- A robot's tool axis is driven by an 8M toothed belt, 15 mm wide. This is the large pulley, and it halves the motor's speed. The motor pulley has 22 teeth and side flanges.
- It sits on a 24 mm shaft with a round-ended key, 8 mm wide and 20 mm long, standing 3 mm proud. An M8 screw and a 36 mm washer close the shaft's end.
- Datum is the outer face of a 25 × 52 mm ball bearing on that shaft. The shaft ends 23 mm from it. The pulley must hold the bearing's inner ring and touch nothing else of the bearing.
- Another belt pulley, turning independently, ends level with the datum. The belt has to stay at least 3 mm clear of it.
- Torque is 19 N m continuous and 57 N m peak, at up to 2,000 rpm.
- The endless belt goes on last, over this pulley.
- Yearly need: 500.

Halving a 22-tooth pulley's speed takes 44 teeth, which makes the rim 110.7 mm across. The rim is 16 mm wide for the 15 mm belt. It has no flanges: the motor pulley guides the belt, and a plain rim lets the endless belt slide on.

A 36 mm hub stands 4 mm out towards the bearing. It holds the rim clear of the neighbouring pulley and clamps the inner ring. A 1.5 mm chamfer cuts its contact face to 33 mm, clear of the outer ring. On the other side a 48 mm hub ends 1 mm past the shaft, so the washer presses on the pulley.

The key decides the material. At peak it carries 57/0.012 = 4.8 kN on about 3 × 12 mm of straight flank, or 130 MPa, which 7075-T6 bears well. The blank is turned, its grooves are milled while it still stands on its stub, and the keyway is broached.

CAD program (build123d, mm):

```python
"""J6 pulley. z = 0 is the rim's face towards the bearing, 4 mm out from the bearing's outer face, and +z looks to the shaft's end."""

import math
from dataclasses import dataclass
from build123d import *

CUT = Mode.SUBTRACT
LEAD = 0.6


def up(z):
    return Pos(0, 0, z)


HERE = Location()


@dataclass(frozen=True)
class Motor:
    """An AC servomotor with brake and encoder. z = 0 is the face of its flange, and the shaft looks along +z."""
    square: int
    flange: int
    pilot: float
    circle: int
    screw: int
    shaft: int
    shoulder: int
    tip: int
    key: int
    stator: int
    brake: int
    encoder: int
    torque: float
    kilowatts: float
    kilos: int


SMALL = Motor(130, 14, 110, 145, 8, 24, 6, 55, 8, 125, 165, 200, 9.55, 2, 10)
KEY_RISE = 3
B6205 = (25, 52, 15)
BELT_PITCH = 8
CORD_LINE = 0.69
GROOVE = 5.6
GROOVE_DEEP = 3.6
LARGE_PULLEY = 44
PULLEY_WIDE = 16
TRANSFER_BEARINGS, TRANSFER_ENDS, J6_PULLEY_SEAT = (56, 165), (34, 203), 184
PULLEY_D = LARGE_PULLEY * BELT_PITCH / math.pi - 2 * CORD_LINE
HUB_FACE = TRANSFER_BEARINGS[1] + B6205[2]  # the J6 pulley's hub clamps the bearing's inner ring
HUB_ENDS = HUB_FACE - J6_PULLEY_SEAT, TRANSFER_ENDS[1] + 1 - J6_PULLEY_SEAT
J6_PULLEY_BLANK = [(SMALL.shaft, HUB_ENDS[0], -LEAD), (36, HUB_ENDS[0], -1.5), (36, 0, 1), (PULLEY_D, 0), (PULLEY_D, PULLEY_WIDE), (48, PULLEY_WIDE, 1), (48, HUB_ENDS[1], -LEAD), (SMALL.shaft, HUB_ENDS[1], -LEAD)]


def corners(points):
    """Each corner of an outline as (start, middle, end). A third number rounds it, or chamfers it if negative."""
    out = []
    for before, here, after in zip([points[-1], *points], points, [*points[1:], points[0]]):
        p, size = Vector(*here[:2]), here[2] if len(here) > 2 else 0
        a, b = (Vector(*before[:2]) - p).normalized(), (Vector(*after[:2]) - p).normalized()
        half = math.radians(a.get_angle(b)) / 2
        back = size / math.tan(half) if size > 0 else -size
        out.append((p + a * back, p + (a + b).normalized() * (size / math.sin(half) - size) if size > 0 else None, p + b * back))
    return out


def outline(points):
    if sum(p[0] * q[1] - p[1] * q[0] for p, q in zip(points, [*points[1:], points[0]])) < 0:
        points = points[::-1]
    turns, edges = corners(points), []
    for (start, middle, end), (following, _, _) in zip(turns, [*turns[1:], turns[0]]):
        if middle is not None:
            edges.append(Edge.make_three_point_arc(start, middle, end))
        elif (end - start).length > 1e-6:
            edges.append(Edge.make_line(start, end))
        if (following - end).length > 1e-6:
            edges.append(Edge.make_line(end, following))
    return Face(Wire(edges))


def oblong(u0, u1, v0, v1, corner=0, less=0):
    return outline([(u, v, max(corner - less, 0)) for u, v in ((u0 + less, v0 + less), (u1 - less, v0 + less), (u1 - less, v1 - less), (u0 + less, v1 - less))])


def slab(sketch, low, high, at=HERE, mode=Mode.ADD, draft=0, edge=0):
    """Extrudes sketches between two heights over a work plane; `edge` rounds the far end."""
    solids = []
    for face in sketch if isinstance(sketch, list) else [sketch]:
        solid = extrude(face, high - low, dir=(0, 0, 1), taper=draft, mode=Mode.PRIVATE).solid()
        solids.append(at * up(low) * (solid.fillet(edge, solid.edges().group_by(Axis.Z)[-1]) if edge else solid))
    add(solids, mode=mode, clean=mode == Mode.ADD)


def revolved(profile):
    return revolve(Plane.XZ * outline([(p[0] / 2, *p[1:]) for p in profile]), Axis.Z, mode=Mode.PRIVATE).solid()


def turned(profile, at=HERE, mode=Mode.ADD):
    add(at * revolved(profile), mode=mode, clean=mode == Mode.ADD)


def keyway(wide, to, low, high):
    slab(oblong(0, to, -wide / 2, wide / 2), low, high, mode=CUT)


def motor_keyway(motor):
    return motor.key, motor.shaft / 2 + KEY_RISE + 0.3


def pulley_grooves(teeth):
    rim = teeth * BELT_PITCH / math.pi / 2 - CORD_LINE
    groove = oblong(rim - GROOVE_DEEP, rim + GROOVE, -GROOVE / 2, GROOVE / 2, GROOVE / 2)
    return [Rot(0, 0, 360 * k / teeth) * groove for k in range(teeth)]


blank = J6_PULLEY_BLANK
key = motor_keyway(SMALL)

with BuildPart() as part:
    turned(blank)
    slab(pulley_grooves(LARGE_PULLEY), 0, PULLEY_WIDE, mode=CUT)
    keyway(*key, blank[0][1], blank[-1][1])

result = part.part
```
